- Job: grip the sheath of an 8 to 15 mm flexible cable at a plug's entry, against an 80 N pull, and release it when the nut is undone.
- Datum: floor of the housing's cup; distances run rearwards.
- Cup: bore 29.3 mm. Six dogs on its floor, 60° apart, 2 wide and 1.5 high, prevent turning.
- Seal: a rubber bead, 2.1 mm thick, sits on a 22 mm collar about 2.5 mm behind the floor. This part must squeeze it radially by 20 to 30%.
- Nut: a 30° funnel, radius 14.2 narrowing to 7.8. Its wide end starts 33.5 mm behind the floor and advances 10 mm while turning.
- Thrust: up to 450 N, carried by the floor.
- Outdoors, -25 to +40 °C. 200,000 a year.

Six jaws must bend far and spring back, which suits acetal. The collet is injection moulded with its jaws open.

**Ring.** It is 29 mm outside and 7 long, with six notches for the dogs. Its 25.2 mm bore leaves 1.6 mm for the bead: (2.1 - 1.6) / 2.1 = 24% squeeze. Thrust passes through this ring, not through the rubber.

**Jaws.** They point rearwards, so a cable pull draws them deeper into the funnel. They are 2 mm thick and narrow from 9 to 5.2 mm, with relieved tooth flanks so that they close side by side. The teeth open to 15.2 mm, just 0.2 over the largest cable.

An 11° swing closes them to about 5 mm. The teeth stand 26.6 mm from the root, so strain there is about 3 × 2 × 5.1 / (2 × 26.6²) = 2.2%. The heels are crowned to run on the funnel as it narrows.

The model, in CadQuery:

```python
"""Collet."""

from math import radians, tan
import cadquery as cq

DRAFT = 0.6
LEAN = tan(radians(DRAFT))
GLAND_R = 19.5
CUP_BORE_R = 14.65
DOG_W, DOG_H = 2, 1.5
ENTRY_R = 7.8
COLLET_R, COLLET_BORE_R, COLLET_L = 14.5, 12.6, 7
JAWS, JAW_R, JAW_T, JAW_ROOT_W, JAW_TIP_W, JAW_END_Z = 6, 11.7, 2, 9, 5.2, -36.5
BITE_R, BITE_W, HEEL_R, HEEL_Z = 7.6, 2.1, 13.4, -34.8
JAW_FACE = [(JAW_R, -5), (HEEL_R - JAW_T, HEEL_Z + 3), (BITE_R, HEEL_Z + 1.2)]


def outline(*corners):
    """A sketch through corners (r, z), or (r, z, radius) where one is rounded."""
    points = [c[:2] for c in corners]
    sketch = cq.Sketch().polygon(points + points[:1])
    for r, z, radius in (c for c in corners if len(c) == 3):
        sketch.reset().vertices(cq.selectors.NearestToPointSelector((r, z, 0))).fillet(radius)
    return sketch.reset()


def dog(play=0):
    """One of the teeth on the cup's floor that keep the collet from turning."""
    side = DOG_W / 2 + play
    section = outline((-side - 0.1, 0), (side + 0.1, 0), (side, -DOG_H - play, 0.5), (-side, -DOG_H - play, 0.5))
    return (cq.Workplane("YZ").workplane(offset=COLLET_BORE_R - 2 * play)
            .placeSketch(section).extrude(CUP_BORE_R - COLLET_BORE_R + 0.5))


root_z, crown_x = JAW_FACE[0][1], HEEL_R - ENTRY_R
profile = outline(*JAW_FACE, (BITE_R + 0.9, JAW_END_Z), (HEEL_R, JAW_END_Z), (JAW_R + JAW_T, -COLLET_L - 1, 3),
                  (COLLET_R + 0.2, -COLLET_L + 0.2), (COLLET_R + 0.2, root_z))
plan = outline((-JAW_ROOT_W / 2, root_z), (JAW_ROOT_W / 2, root_z), (JAW_TIP_W / 2, JAW_END_Z), (-JAW_TIP_W / 2, JAW_END_Z))
jaw = (cq.Workplane("XZ").placeSketch(profile).extrude(JAW_ROOT_W, both=True)
       .intersect(cq.Workplane("YZ").placeSketch(plan).extrude(COLLET_R, both=True)))
# The tooth's flanks are relieved, so that the jaws close side by side
for side in (1, -1):
    flank = outline((BITE_R, side * BITE_W / 2), (JAW_R, side * (BITE_W / 2 + (JAW_R - BITE_R) * tan(radians(180 / JAWS)))),
                    (BITE_R, side * JAW_ROOT_W), (0, side * BITE_W / 2))
    jaw = jaw.cut(cq.Workplane("XY").workplane(offset=JAW_END_Z).placeSketch(flank).extrude(COLLET_L, both=True))
# The heel is crowned to the funnel's smallest radius
crown = outline((HEEL_R + 1, HEEL_Z + 8), (HEEL_R - 0.02, HEEL_Z, 2), (HEEL_R - 2, JAW_END_Z - 1), (GLAND_R, JAW_END_Z - 1))
jaw = jaw.cut(cq.Workplane("XZ").placeSketch(crown).revolve(360, (crown_x, 0, 0), (crown_x, 1, 0)))

ring = outline((COLLET_BORE_R + 0.4, 0), (COLLET_R + 1, 0), (COLLET_R + 1, -COLLET_L),
               (COLLET_BORE_R - 0.04, -COLLET_L), (COLLET_BORE_R + 0.02, -0.8))
collet = cq.Workplane("XZ").placeSketch(ring).revolve(360, (0, 0, 0), (0, 1, 0))
angles = [i * 360 / JAWS for i in range(JAWS)]
for angle in angles:
    collet = collet.union(jaw.rotate((0, 0, 0), (0, 0, 1), angle))
notch = dog(0.15)
for angle in angles:
    collet = collet.cut(notch.rotate((0, 0, 0), (0, 0, 1), angle))
envelope = outline((0, 0), (COLLET_R, 0), (COLLET_R + JAW_END_Z * LEAN, JAW_END_Z), (0, JAW_END_Z))
collet = collet.intersect(cq.Workplane("XZ").placeSketch(envelope).revolve(360, (0, 0, 0), (0, 1, 0)))

result = collet
```
